A cranked link for the wrist of a small hand-guided arm: it pitches on one servo and hangs the handle's roll servo from its far end. We build 200 a year for indoor use.

Datum is the pitch axis (along y) at mid-servo. The horn's face is at y = +14.5, an idler's at -14.5 with 0.5 of slide outward; both are 16 across with four pilots for 2 mm screws on a 12 circle, at most 3 deep. The case sweeps a 13.8 radius.

The roll axis is parallel to z at x = 44. Its servo hangs horn down with its back at z = -28; the case is 20 in y and runs from x = 34.5 to 68.5. The back has a 6 mm bore on the axis, four 2 mm screw holes on 16 x 30, and sockets at x = 54, y = ±8, where plugs must come out.

The forearm's end, 25 x 28, stops 16 short of the pitch axis. Seen from the bracket it swings 216°, from -z through -x to 35° past +z. Torque there peaks at 0.52 N m.

The wrist needs support on both sides of its servo and a clear way to the screws of the next one. So the piece starts as a fork, 29.5 inside over a 29 stack, with cheeks 3.25 thick at the horn and 2.75 at the idler. The idler slides out to meet its cheek.

Beyond the fork the body narrows to a neck 9.6 wide. The roll servo's screws lie 8 to each side, so a driver passes down beside the neck. A 9 mm radius fills the inner corner of the crank, where the bending turns.

The flange is 2.5 thick and barely larger than the case, with notches for both plugs. A spigot centres the servo and a low lip lines it up for the screws. Inside the fork a sloping relief makes room for the forearm's end when the wrist is bent right back.

It is printed in PLA in fine layers with the flange upward; the slope and the flange's rim need supports.

The part in build123d (millimetres):

```python
"""Wrist bracket."""

from build123d import *

DOWN = (Align.CENTER, Align.CENTER, Align.MAX)
OVER = Rot(180, 0, 0)
SHOULDER_HEIGHT = 167
UPPER_ARM = 158
ELBOW_OFFSET = 41
FOREARM = 192
WRIST_OFFSET = 44
SERVO_W, SERVO_L, SERVO_H = 20, 34, 23
SERVO_NEAR = 9.5
SERVO_FAR = SERVO_L - SERVO_NEAR
SERVO_MID = SERVO_L / 2 - SERVO_NEAR
CASE_PITCH_X, CASE_PITCH_Y = 30, 16
NEAR_HOLES = [(SERVO_MID - CASE_PITCH_X / 2, s * CASE_PITCH_Y / 2) for s in (1, -1)]
FAR_HOLES = [(SERVO_MID + CASE_PITCH_X / 2, s * CASE_PITCH_Y / 2) for s in (1, -1)]
HORN_D, HORN_H, HORN_PCD = 16, 3, 12
JOURNAL_D = 6
SOCKET_X = 10
SOCKET_Y = 8
PLUG_WAY_L, PLUG_WAY_W = 10.5, 4.8  # where a plug is drawn out through a print
SEAT_PLAY = 0.3
SPIGOT_L, SPIGOT_PLAY = 1.25, 0.2
KEY_W, KEY_T, KEY_H = 11, 1.5, 1.5  # the lip that clocks a servo on its flange
LEAD_IN = 0.5
SCREW_CLEAR, DRIVER_HOLE = 2.3, 4.4
HORN_GRIP, CHEEK_GRIP = 3.25, 2.25  # 6 and 5 mm screws enter 2.75; horn and idler take 3 at most
FLANGE_T = 2.5
FORK_IN = SERVO_H / 2 + HORN_H
FORK_PLAY = 0.5  # one cheek bears on the horn; the idler slides out of its bore by this much to meet the other
CRADLE_H, CRADLE_T, CRADLE_ARC, CRADLE_PLAY = 1.25, 1.1, 120, 0.1  # inside each cheek, round horn and idler
CHEEK_BEVEL = 0.8
PEDESTAL_TOP = 31
COLUMN_AXIS = SHOULDER_HEIGHT - PEDESTAL_TOP - HORN_H
FLUTED_Y = 28
SERVO_3_FACE = 94
ELBOW_AXIS = UPPER_ARM - SERVO_3_FACE - HORN_H
BLOCK_HALF = 14
SERVO_5_FACE = 73.5
WRIST_AXIS = FOREARM - SERVO_5_FACE - HORN_H
WRIST_DROP, WRIST_HALF, WRIST_THROAT, WRIST_SHOULDER = 28, 9.5, 16, 20
WRIST_OUT = FORK_IN + HORN_GRIP
WRIST_NECK_HALF, WRIST_WAIST, WRIST_NOSE, WRIST_CROOK_R = 4.8, 33, -19.5, 9
WRIST_RELIEF = [(16, 0), (23.5, 10.5), (16, 10.5)]
TRIGGER_X, TRIGGER_Z, SERVO_8_FACE = -15, -23.5, 7


def frame(origin, x_dir, z_dir):
    return Plane(origin=origin, x_dir=x_dir, z_dir=z_dir).location


def across(y):
    """A sketch plane with the link's x and z, at that y. It faces -y."""
    return Plane.XZ.offset(-y)


def box(x, y, z, mode=Mode.ADD):
    """A block between the given limits, in the part that is being built."""
    corner, size = [min(v) for v in (x, y, z)], [abs(v[1] - v[0]) for v in (x, y, z)]
    add(Solid.make_box(*size, Plane(origin=corner)), mode=mode)


SERVO_IN = {1: frame((0, 0, PEDESTAL_TOP), (0, -1, 0), (0, 0, 1)),
            2: frame((0, -SERVO_H / 2, COLUMN_AXIS), (0, 0, -1), (0, -1, 0)),
            3: frame((0, 0, SERVO_3_FACE), (0, 1, 0), (0, 0, 1)),
            4: frame((ELBOW_OFFSET, -SERVO_H / 2, ELBOW_AXIS), (0, 0, -1), (0, -1, 0)),
            5: frame((-ELBOW_OFFSET, 0, SERVO_5_FACE), (1, 0, 0), (0, 0, 1)),
            6: frame((0, SERVO_H / 2, WRIST_AXIS), (0, 0, -1), (0, 1, 0)),
            7: frame((WRIST_OFFSET, 0, -WRIST_DROP - SERVO_H), (1, 0, 0), (0, 0, -1)),
            8: frame((TRIGGER_X, SERVO_8_FACE, TRIGGER_Z), (1, 0, 0), (0, 1, 0))}
ROLL_HORN = Pos(0, 0, -HORN_H)
FAR_HORN = frame((0, -SERVO_H / 2, 0), (1, 0, 0), (0, -1, 0))
HORN_IN = {1: ROLL_HORN, 2: FAR_HORN, 3: ROLL_HORN, 4: FAR_HORN, 5: ROLL_HORN,
           6: frame((0, SERVO_H / 2, 0), (1, 0, 0), (0, 1, 0)),
           7: frame((0, 0, HORN_H), (1, 1, 0), (0, 0, -1)),
           8: frame((0, 0, 0), (1, 0, 0), (0, 1, 0)) * Rot(0, 0, 110)}
BACK = Pos(0, 0, -SERVO_H) * OVER
IDLER = BACK * Pos(0, 0, FORK_PLAY)


def wheel_seats(wheel, grip, count=4):
    return [wheel * Rot(0, 0, 90 * k) * Pos(HORN_PCD / 2, 0, HORN_H + grip) for k in range(count)]


def back_seats(servo, holes, grip):
    return [servo * Pos(x, y, -SERVO_H - grip) * OVER for x, y in holes]


def side_seats(servo, half):
    """Two screws into each face of a servo's far end, through walls that stand half apart from its middle."""
    grip = half - SERVO_H / 2
    return [servo * Pos(x, y, grip) for x, y in FAR_HOLES] + back_seats(servo, FAR_HOLES, grip)


HORN_SEATS = {n: wheel_seats(HORN_IN[n], CHEEK_GRIP if n in (2, 4) else HORN_GRIP, 3 if n == 8 else 4) for n in HORN_IN}
IDLER_SEATS = {n: wheel_seats(HORN_IN[n] * IDLER, CHEEK_GRIP) for n in (2, 4, 6)}
CASE_SEATS = {1: back_seats(SERVO_IN[1], NEAR_HOLES + FAR_HOLES, FLANGE_T),
              2: side_seats(SERVO_IN[2], FLUTED_Y / 2),
              3: back_seats(SERVO_IN[3], NEAR_HOLES + FAR_HOLES, FLANGE_T),
              4: side_seats(SERVO_IN[4], BLOCK_HALF),
              5: back_seats(SERVO_IN[5], NEAR_HOLES + FAR_HOLES, FLANGE_T),
              6: side_seats(SERVO_IN[6], FLUTED_Y / 2),
              7: back_seats(SERVO_IN[7], NEAR_HOLES + FAR_HOLES, FLANGE_T),
              8: back_seats(SERVO_IN[8], NEAR_HOLES + FAR_HOLES, FLANGE_T)}


def screw_holes(seats, grip, reach=0):
    """Clearance holes under the seats, and the way for head and driver above them."""
    for seat in seats:
        add(seat * Pos(0, 0, -grip - 0.1) * Solid.make_cylinder(SCREW_CLEAR / 2, grip + 0.2), mode=Mode.SUBTRACT)
        if reach:
            add(seat * Solid.make_cylinder(DRIVER_HOLE / 2, reach), mode=Mode.SUBTRACT)


def spigot(face, bore):
    """A pilot that centres a link in a horn's well or in the bore of a servo's back."""
    radius = (bore - SPIGOT_PLAY) / 2
    with BuildPart() as pilot:
        Cylinder(radius, SPIGOT_L, align=DOWN)
        chamfer(pilot.edges().sort_by(Axis.Z)[0], LEAD_IN)
    return face * pilot.part


def flange(servo, margin):
    """The plate under a servo's back, notched so that its two plugs can be drawn."""
    with BuildSketch(Plane(servo * Pos(0, 0, -SERVO_H))) as plate:
        with Locations((SERVO_MID, 0)):
            RectangleRounded(SERVO_L + 2 * margin, SERVO_W + 2 * margin, 2)
        with Locations(*[(SOCKET_X, s * (SOCKET_Y + 2)) for s in (1, -1)]):
            Rectangle(PLUG_WAY_L, PLUG_WAY_W + 4, mode=Mode.SUBTRACT)
    return plate.sketch


def servo_key(servo):
    """A low lip on a flange, along the servo's near end."""
    inner = -SERVO_NEAR - SEAT_PLAY / 2
    with BuildPart() as key:
        with BuildSketch(Plane.XZ):
            Polygon((inner - KEY_T, -FLANGE_T), (inner + KEY_T, -FLANGE_T), (inner + KEY_T, 0), (inner, 0), (inner, KEY_H - LEAD_IN), (inner - LEAD_IN, KEY_H), (inner - KEY_T, KEY_H), align=None)
        extrude(amount=KEY_W / 2, both=True)
    return servo * Pos(0, 0, -SERVO_H) * key.part


def fork_gap(radius, throat, idler_side):
    """The room between a fork's cheeks, with its throat toward +z. Their inner edges are bevelled, to slide over horn and idler and to wipe a stray wire aside.
    A cradle on each cheek stops and centres the fork on its wheel."""
    faces = {-idler_side: -idler_side * FORK_IN, idler_side: idler_side * (FORK_IN + FORK_PLAY)}
    seat = HORN_D / 2 + CRADLE_PLAY
    with BuildPart() as gap:
        box((-radius - 1, radius + 1), list(faces.values()), (-radius - 1, throat))
        with BuildSketch() as bevels:
            for side, face in faces.items():
                Polygon((radius - CHEEK_BEVEL, face), (radius + CHEEK_BEVEL, face + 2 * side * CHEEK_BEVEL), (radius + CHEEK_BEVEL, face), align=None)
        revolve(axis=Axis.Y, revolution_arc=180)
        for turn in (0, 180):
            extrude(Rot(0, turn, 0) * bevels.sketch, amount=throat, dir=(0, 0, 1))
        with BuildSketch(Plane.XY.rotated((0, 270 - CRADLE_ARC / 2, 0))):
            for side, face in faces.items():
                Polygon((seat, face), (seat, face - side * CRADLE_H), (seat + CRADLE_T, face - side * CRADLE_H), (seat + CRADLE_T + CRADLE_H, face), align=None)
        revolve(axis=Axis.Y, revolution_arc=CRADLE_ARC, mode=Mode.SUBTRACT)
    return gap.part


inner, outer, under = WRIST_OFFSET - SERVO_NEAR, WRIST_OFFSET + SERVO_FAR, FLANGE_T - WRIST_DROP
with BuildPart() as bracket:
    with BuildSketch(across(0)) as side:
        Polygon((0, WRIST_HALF), (0, -WRIST_HALF), (inner, -WRIST_HALF), (inner, under), (outer, under), (outer, WRIST_NOSE), (WRIST_SHOULDER, WRIST_HALF), align=None)
        fillet(side.vertices().sort_by_distance((inner, -WRIST_HALF, 0))[0], WRIST_CROOK_R)
        Circle(WRIST_HALF)
    extrude(amount=WRIST_OUT, both=True)
    with BuildSketch() as plan:
        edge = [(-WRIST_SHOULDER, WRIST_OUT), (WRIST_SHOULDER + 1, WRIST_OUT), (WRIST_WAIST, WRIST_NECK_HALF), (outer + 1, WRIST_NECK_HALF)]
        Polygon(*[(x, -y) for x, y in edge], *edge[::-1], align=None)
        fillet(plan.vertices().filter_by(lambda v: abs(v.X - WRIST_WAIST) < 0.1), 8)
    extrude(amount=WRIST_DROP, both=True, mode=Mode.INTERSECT)
    add(Rot(0, 90, 0) * fork_gap(WRIST_HALF, WRIST_THROAT, -1), mode=Mode.SUBTRACT)
    with BuildSketch(across(FORK_IN)):  # room for the forearm's end with the wrist bent right back
        Polygon(*WRIST_RELIEF, align=None)
    extrude(amount=2 * FORK_IN + FORK_PLAY, mode=Mode.SUBTRACT)
    extrude(flange(SERVO_IN[7], 0.3), amount=-FLANGE_T)
    add(spigot(SERVO_IN[7] * BACK, JOURNAL_D))
    add(servo_key(SERVO_IN[7]))
    screw_holes(HORN_SEATS[6], HORN_GRIP)
    screw_holes(IDLER_SEATS[6], CHEEK_GRIP, 5)
    screw_holes(CASE_SEATS[7], FLANGE_T, WRIST_DROP + WRIST_HALF)

result = bracket.part
```
